- Locks and lifts the outlet door of a potato peeler. Datum: its pivot on the door; x inward to the drum, z up.
- Pivot bar: 175.4 mm long, with M6 threads in its ends.
- Two fixed catches, 14 mm across, at x -45, z -23, one near each end of the bar. Locking must press the door's gasket and hold by itself.
- Two 6 mm stop pins on the door at x 20, z 0. Swing between locked and free: 30°.
- The gasket resists with up to 7.7 N m at the pivot. The hand force may be 70 N at most.
- When locked, an M4 magnet on one side must face a sensor at x -106, z 30.
- The hand comes from above; a guard stands at x -208.
- Wet, washed daily; 300 a year.

I make a bail: two arms joined by a grip, so that one hand works both catches equally. At 140 mm from the pivot the grip needs 7.7 / 0.14 = 55 N. At 100 mm it would need 77 N, too much.

It is 3 mm 304, cut flat and folded into a U, 175.4 mm inside to fit the bar. The arms are 26 mm high. Locked, they point 16° upward, which brings the grip nearer the hand and the magnet's hole, 110 mm out, in front of the sensor.

Each arm has a round nose that presses against its catch. On the way it passes a crest of 0.5 mm and stops about 6° beyond, so the gasket's own push keeps it locked. A forked tail round the stop pin ends the swing at both ends, 30° apart. All this is in the laser's outline and needs no extra pieces.

CAD program (OpenSCAD, mm):

```openscad
// Door lever. A bail along -x, worked from above the guard. Lowered, its noses
// go over a crest behind the catches and lock the door; its forked tails end
// its swing on the stop pins. The origin is the pivot; the arms are drawn
// level, 16° below where they lock.

$fn = 96;
eps = 0.01;

PLATE = 3;
// holes for screws
CLEAR_4 = 4.5;
CLEAR_6 = 6.6;
CATCH = [-311, 543];
CATCH_D = 14;
CROSSBAR = [-266, 566];
DOOR_CHEEK_Y = 80;
LEVER_L = 140;
LEVER_H = 26;
LEVER_RISE = 16;
LEVER_SPACER = 4;
WAVE_GAP = 0.7;
CREST = 0.5;
LEVER_W = 2 * (DOOR_CHEEK_Y + PLATE + LEVER_SPACER + WAVE_GAP);
STOP_PIN_D = 6;
STOP_PIN_R = 20;
MAGNET_AT = 110;  // from the crossbar
LEVER_UP = 30;

function polar(r, angle) = r * [cos(angle), sin(angle)];

catch_x = CATCH[0] - CROSSBAR[0];
catch_z = CATCH[1] - CROSSBAR[1];
catch = norm([catch_x, catch_z]);
touch = (LEVER_H + CATCH_D) / 2;
reach = catch + CREST - touch;
past_centre = acos((pow(reach, 2) + pow(catch, 2) - pow(touch, 2)) / (2 * reach * catch));
nose = 180 + atan(catch_z / catch_x) + past_centre + LEVER_RISE;
y = (LEVER_W + PLATE) / 2;
low = LEVER_RISE;
high = LEVER_RISE + LEVER_UP;

module fork() {
    offset(r = STOP_PIN_D / 2)
        polygon([
            polar(STOP_PIN_R - 1, low),
            polar(2 * STOP_PIN_R, low),
            polar(2 * STOP_PIN_R, high),
            polar(STOP_PIN_R - 1, high)
        ]);
}

module arm(length, angle) {
    rotate(angle)
        hull() {
            circle(d = LEVER_H);
            translate([length, 0]) circle(d = LEVER_H);
        }
}

module cam() {
    difference() {
        union() {
            // the corner between bail and nose has a fillet of 1
            offset(r = -1) offset(delta = 1) {
                arm(40 + eps, 180);
                arm(reach, nose);
            }
            arm(STOP_PIN_R, low);
            arm(STOP_PIN_R, high);
        }
        fork();
        circle(d = CLEAR_6);
    }
}

// a centred rectangle with its two corners at -x rounded
module bend(length, width, r) {
    hull() {
        for (side = [-1, 1])
            translate([r - length / 2, side * (width / 2 - r)]) circle(r);
        translate([0, -width / 2]) square([length / 2, width]);
    }
}

// the folded sheet, with an inner bend radius of one thickness
module bail() {
    translate([-(LEVER_L + 40) / 2, 0, 0])
        linear_extrude(LEVER_H, center = true)
            difference() {
                bend(LEVER_L - 40, 2 * y + PLATE, 2 * PLATE);
                translate([PLATE, 0]) bend(LEVER_L - 40, 2 * y - PLATE, PLATE);
            }
}

module magnet_hole() {
    translate([-MAGNET_AT, y, 0])
        rotate([90, 0, 0])
            cylinder(d = CLEAR_4, h = 10, center = true);
}

module lever() {
    difference() {
        union() {
            bail();
            for (side = [-1, 1])
                translate([0, side * y, 0])
                    rotate([90, 0, 0])
                        linear_extrude(PLATE, center = true) cam();
        }
        magnet_hole();
    }
}

lever();
```
